Each wheel arm rocks 10° either way on a fixed 20 mm steel axle. It runs on two ball bearings, 20 × 42 × 12, whose outer rings sit against shoulders 50 mm apart in the arm. Between the shoulders the arm's bore is 36 mm. We need the piece that holds the two inner rings apart when the axle's nut clamps them; take 15 kN for the clamping force. The inner rings are about 27 mm across at their faces, and nothing else of the bearing may be touched. The bearings and this piece go into the arm first. The arm is then slid onto the axle blind, so the piece must not hang in the way. It sits behind sealed bearings. 600 a year.

The length is settled by the arm: 50 mm, the same as between its shoulders, so clamping the inner rings doesn't load the balls sideways.

I turn it from 6061-T6 bar. The tube is 26 mm outside, just inside the inner rings' faces, and 20.2 mm in the bore, to slide over the axle. Chamfers of 0.5 mm at both ends of the bore lead the axle in. They leave an end face of π/4·(26² − 21.2²) = 178 mm², so 15 kN presses with 84 MPa, well under the alloy's yield of about 275.

A plain tube would drop 5 mm in the 36 mm bore and block the axle. So a rib stands round the middle, 35.5 mm across and 6 mm wide at its crest. It lets the tube drop only 0.25 mm, which the chamfer catches. Once clamped, the tube is centred by the axle, and the rib clears the rocking arm.

CAD program (CadQuery, mm):

```python
"""Pivot spacer."""

import cadquery as cq

ARM_HUB_X = 146
ARM_END_X = 220
ARM_SEAT_W = 12
ARM_BORE = 36

SPACER_ENDS, SPACER_MIDDLE, RIB_R = (ARM_HUB_X + ARM_SEAT_W, ARM_END_X - ARM_SEAT_W), (ARM_HUB_X + ARM_END_X) / 2, ARM_BORE / 2 - 0.25  # the rib centres it in the arm's bore
PIVOT_SPACER = [(10.6, SPACER_ENDS[0]), (13, SPACER_ENDS[0]), (13, SPACER_MIDDLE - 4), (RIB_R, SPACER_MIDDLE - 3), (RIB_R, SPACER_MIDDLE + 3), (13, SPACER_MIDDLE + 4), (13, SPACER_ENDS[1]),
                (10.6, SPACER_ENDS[1]), (10.1, SPACER_ENDS[1] - 0.5), (10.1, SPACER_ENDS[0] + 0.5)]

result = cq.Workplane("XZ").polyline(PIVOT_SPACER).close().revolve(360, (0, 0), (0, 1))
```
